The rear half of a wall plug screws onto its front half and must then not come off without a tool. Design the catch. Seen from the front along the plug's axis, x is to the right and y up; sizes in mm.

- Front half: a blind slot at x 16.8 to 17.8, from y 18.3 down to 11.6, 4.13 wide along the axis at its bottom. From its mouth an open pocket runs to the left; its floor passes (1.8, 23.2) and (-2.9, 25.2).
- Rear half: M56 x 2 thread, crests at radius 26.9, behind a lead-in of radius 29.5. Its window spans x ±1.9 and is 4.8 wide along the axis.
- Screwing on moves the rear half toward -x at the top. The catch must let it pass, then block the return.
- A screwdriver through the window releases it.
- It can't fall out while the plug is open.
- Damp air; 20,000 a year.

A ratchet leaf does this with one piece of strip: the rear half rides over it one way and butts on its end the other way. It is stamped and bent in a progressive die from 0.5 mm stainless spring steel 301.

The leaf is 4 mm wide and runs left from the slot. Its last 3.8 mm turn up by 23°, so that the tip stands at radius 29.1, under the lead-in but well inside the window. Unscrewing pushes the tip outward, deeper into the window.

To clear the thread's crests by 0.3 mm the tip goes down 2.5 mm. Clamped at its bend, an 18 mm leaf would see 1.5 x 193,000 x 0.5 x 2.5/18² = 1,100 MPa. The 3 mm bend at the slot flexes too and brings this to an estimated 700 MPa, so the strip must be hard.

The tang has a 22° kink that wedges in the 1 mm slot. Its last 2 mm are 4.5 mm wide and bite into the slot's sides. Chamfered corners start it.

CAD program (OpenSCAD, mm):

```openscad
// Latch spring. A pawl with a barbed tang: the rear half rides over it as it is screwed on, and its window's edge butts on the tip the other way.
// x runs along the leaf toward its tip, y forward along the plug's axis, z outward.
// In the plug the origin lies at (8.2, 23.3), and x points to the left and 22 degrees up.

$fn = 96;

// each step: flat, angle, radius
LATCH_TIP = [[6, 23, 2], [3.8, 0, 0]];
LATCH_TANG = [[7.7, -79, 3], [1.8, 22, 2], [2.8, 0, 0]];
LATCH_T = 0.5;
LATCH_W = 4;
LATCH_CHAMFER = 0.7;
BARB = 0.25;
BARB_L = 2;
eps = 0.01;

function normal(a) = [-sin(a), cos(a)];

// The underside of a run from the origin, as [point, heading] pairs.
function underside(run, t, i = 0, start = [0, 0], a = 0) =
    i == len(run) ? [] :
    let (
        flat = run[i][0],
        angle = run[i][1],
        radius = run[i][2],
        bend = start + flat * [cos(a), sin(a)],
        r = angle > 0 ? radius + t : -radius,
        centre = bend + r * normal(a),
        n = ceil(abs(angle) * $fn / 360),
        arc = angle == 0
            ? [[bend, a]]
            : [for (k = [0 : n]) let (h = a + angle * k / n) [centre - r * normal(h), h]]
    )
    concat(arc, underside(run, t, i + 1, arc[len(arc) - 1][0], a + angle));

function reversed(list) = [for (i = [len(list) - 1 : -1 : 0]) list[i]];

// A strip bent from x = 0 as run says, and toward -x as back says; the underside of its middle is z = 0.
module folded(run, t, width, back) {
    front = underside(run, t);
    rear = underside(back, t);
    low = [for (s = front) s[0]];
    high = [for (s = front) s[0] + t * normal(s[1])];
    rear_low = [for (s = rear) [-s[0][0], s[0][1]]];
    rear_high = [for (s = rear) let (p = s[0] + t * normal(s[1])) [-p[0], p[1]]];
    rotate([90, 0, 0])
        linear_extrude(width, center = true)
            polygon(concat(reversed(rear_low), low, reversed(high), rear_high));
}

// Children at the end of a run: x points out of the strip, z through its thickness.
module at_end(run, t) {
    path = underside(run, t);
    end = path[len(path) - 1];
    translate([end[0][0], 0, end[0][1]])
        rotate([0, -end[1], 0])
            children();
}

// Cuts both corners off the end of a strip.
module corners(width, t, c) {
    for (side = [0, 1])
        mirror([0, side, 0])
            translate([0, 0, -eps])
                linear_extrude(t + 2 * eps)
                    polygon([
                        [-c - eps, width / 2 + eps],
                        [eps, width / 2 - c - eps],
                        [eps, width / 2 + eps]
                    ]);
}

difference() {
    folded(LATCH_TIP, LATCH_T, LATCH_W + 2 * BARB, LATCH_TANG);

    mirror([1, 0, 0])
        at_end(LATCH_TANG, LATCH_T) {
            // all but the barbs is narrowed to LATCH_W
            for (y = [-1, 1] * (LATCH_W + 2) / 2)
                translate([-BARB_L - 15, y, LATCH_T / 2])
                    cube([30, 2, 60], center = true);
            corners(LATCH_W + 2 * BARB, LATCH_T, LATCH_CHAMFER);
        }

    at_end(LATCH_TIP, LATCH_T)
        corners(LATCH_W, LATCH_T, LATCH_CHAMFER);
}
```
